This lever turns a pushrod's pull into aileron movement on a slow, light aircraft. Measured from the hinge axis, the rod's 2 mm pin lies 28 mm below, in a clevis with a 2.2 mm slot. The aileron's middle rib has its face 1 mm to one side of the rod's plane, and a hinge bush of 4 mm radius surrounds the axis. The aileron's lower skin runs 19 mm below the axis, with an opening from 2 to 26 mm behind it. The wing's lower film, level with that skin, ends 2.3 mm ahead of the axis. The servo can pull with 21 N in mid-travel and 24 N at either end, and travel is 25° each way. Four a year are needed, for use outdoors from -45 to +45 °C.

With 24 N to carry, 2 mm plywood is enough. It fills the 2.2 mm clevis slot with little side play, and its face lies flat on the rib for gluing. I laser-cut the outline, drill the eye to 2.1 mm for a free fit on the pin, and paint it against damp.

The eye has a 3.5 mm radius. Pin pressure is 24 / (2 × 2) = 6 MPa. From there the arm runs back and up through the skin. Square to its slope, its neck is 7 mm deep, and pull and bending together give at most about 13 MPa over the travel, which the plywood bears.

The part inside the aileron starts 7 mm behind the axis, which clears the bush by 3 mm. It is 17 mm long and reaches 9.5 mm above the axis, so about 480 mm² is glued to the rib. The wing's lower film sets its front edge: 5 mm behind the axis would be enough for the bush, but that edge would strike the film once the aileron is more than 22° down, and overlap it by 1 mm at 25°. At 7 mm it clears the film by 1.2 mm at 25°.

The part in build123d (millimetres):

```python
"""Aileron horn."""

from build123d import *

HORN_PLY = 2
AILERON_R = 19
ARM = 28
EYE_D, EYE_R = 2.1, 3.5
FRONT = 7  # behind the axis; clears the wing's lower film with the aileron 25 degrees down
radius = AILERON_R

with BuildPart() as horn:
    with BuildSketch(Plane.YZ):
        Polygon((-1, -ARM + 3), (2, -ARM - 2.5), (24, -radius), (24, radius / 2), (FRONT, radius / 2), (FRONT, -radius - 1), align=None)
        with Locations((0, -ARM)):
            Circle(EYE_R)
            Circle(EYE_D / 2, mode=Mode.SUBTRACT)
    extrude(amount=HORN_PLY / 2, both=True)

result = horn.part
```
